A crawler track is tensioned by sliding its end wheel along a beam. One screw pushes, 75 mm outboard of the wheel's middle, and the axle must still move square. Design the carrier that joins both axle ends. Sizes are from the axle's centre.

- Axle: 104 mm long, tapped M12 at both ends. Its bolts also pass slots in the beam's two side walls, and are tightened to 50 N m after adjustment.
- Side walls: 114 mm apart inside; a washer may fill any gap left at the inner one.
- Roof of the beam: 34 mm above, with a slot 44 mm wide for the wheel.
- Wheel: radius 85, 32 wide; hub 66 across, 56 long.
- Room towards the beam's middle: 135 mm with the track slack.
- Track pull: 2.5 kN.
- Mud and grit.
- Four a machine, 1,200 a year.

With the push so far to one side, the axle would skew unless something long guides it. The yoke is an upside-down channel in 4 mm S235, 140 mm long, that slides 0.2 mm under the roof with its outer leg along the outer wall. It reaches 122 mm towards the beam's middle.

Its legs stand 104.5 mm apart, so the axle drops in with 0.5 mm of play. Outside it measures 112.5 mm, which leaves 1.5 mm for the washer. Each leg has a 12.5 mm hole for the axle bolt. Once tightened, a bolt clamps the leg between axle and wall with 50 / (0.2 × 0.012) = 20.8 kN. At a friction of 0.15 the two hold 6.2 kN against the track's 2.5.

The hub stands higher than the yoke's underside, so the top has a notch 62 mm wide. It is open at the near end and runs to 84 mm past the axle, to clear the wheel. The part is laser cut and folded twice.

The model, in CadQuery:

```python
"""Yoke. Holds both ends of the end wheel's axle. With both axle bolts eased it slides under the beam's roof and leans on the outer wall,
so the one screw outside moves the axle square. Tightened to 50 N m, the bolts clamp it to both side walls"""

import cadquery as cq

PLATE = 4
TRACK_Y = 385
CARCASS = 14
LUG = 17
IDLER_R = 85
AXLE_Z = CARCASS + LUG + IDLER_R
BEAM_OUT = 445
BEAM_TOP = 154
AXLE_D = 20
ROLLER_AXLE = 2 * (BEAM_OUT - PLATE - TRACK_Y)
IDLER_AXLE = ROLLER_AXLE - 2 * PLATE
GUIDE_BUSH = (AXLE_D, 12.5, 8)
YOKE_X, YOKE_Z, YOKE_NOTCH, YOKE_PLAY = (-18, 122), (-18, BEAM_TOP - PLATE - 0.2 - AXLE_Z), (84, 62), 0.5  # from the axle
YOKE_WIDTH = IDLER_AXLE + YOKE_PLAY + 2 * PLATE


def block(xs, ys, zs):
    """A box between the given bounds."""
    return cq.Workplane("XY", origin=(xs[0], ys[0], zs[0])).box(
        xs[1] - xs[0], ys[1] - ys[0], zs[1] - zs[0], centered=False
    )


(nose, tail), (low, top), half = YOKE_X, YOKE_Z, YOKE_WIDTH / 2

inside = (
    block((nose, tail), (PLATE - half, half - PLATE), (low, top - PLATE))
    .edges("|X and >Z")
    .fillet(PLATE)
)
channel = (
    block((nose, tail), (-half, half), (low, top))
    .edges("|X and >Z")
    .fillet(2 * PLATE)
    .cut(inside)
)

legs = (
    cq.Workplane("XZ")
    .polyline([(nose, top), (nose, low), (-nose, low), (40, 0), (tail, 0), (tail, top)])
    .close()
    .extrude(half, both=True)
    .edges("|Y")
    .edges(cq.selectors.BoxSelector((nose - 1, -half, low - 1), (41, half, 1)))
    .fillet(12)
)
bore = cq.Workplane("XZ").circle(GUIDE_BUSH[1] / 2).extrude(half + 1, both=True)
notch = (
    block((nose - 10, YOKE_NOTCH[0]), (-YOKE_NOTCH[1] / 2, YOKE_NOTCH[1] / 2), (top - PLATE, top))
    .edges("|Z")
    .fillet(8)
)

result = channel.intersect(legs).cut(bore).cut(notch)
```
